The column that carries an X-ray tube is swung by a gear on its rear leg, and the torque must pass from that leg into the hollow mast in front of it. The mast's rear wall and the leg's front face are 206 mm apart. Between them lie two horizontal steel plates, the lower 20 mm and the upper 12 mm thick, with 80 mm of clear height; the mast is 180 mm wide. The drive's peak torque is 8 kNm, about the horizontal axis that runs from leg to mast. Design the upright members between the plates, two to a column and 300 a year, for an indoor, painted frame.

Two horizontal plates alone would pass this torque by bending, which is soft. Upright webs between them close a box, and a closed box carries torque as shear.

With the webs 140 mm apart and 96 mm between the plates' middles, the box encloses 13,440 mm². At 8 kNm the shear flow is 8,000,000 / (2 × 13,440) = 298 N/mm. In a web 10 mm thick that is 30 MPa, so mild steel S235 is ample.

Each web is a plain rectangle, 206 × 80 × 10 mm, that fills the space from mast to leg and from plate to plate. Its long edges are welded to the two plates, so the shear passes from web to plate along their whole length. It is laser-cut; there are no holes or bends, and the two webs are alike.

CAD program (build123d, mm):

```python
"""Mast web."""

from build123d import *

REAR_LEG_Y = (918, 938)
MAST_FOOT_Z = (1328, 1348)
MAST_Y = (592, 712)
LOWER_SHELF_Z = (1428, 1440)


def wide(span):
    return abs(span[1] - span[0])


def middle(span):
    return (span[0] + span[1]) / 2


def both(half):
    return (-half, half)


def block(xs, ys, zs, mode=Mode.ADD):
    with Locations((middle(xs), middle(ys), middle(zs))):
        Box(wide(xs), wide(ys), wide(zs), mode=mode)


with BuildPart() as part:
    block(both(5), (MAST_Y[1], REAR_LEG_Y[0]), (MAST_FOOT_Z[1], LOWER_SHELF_Z[0]))

result = part.part
```
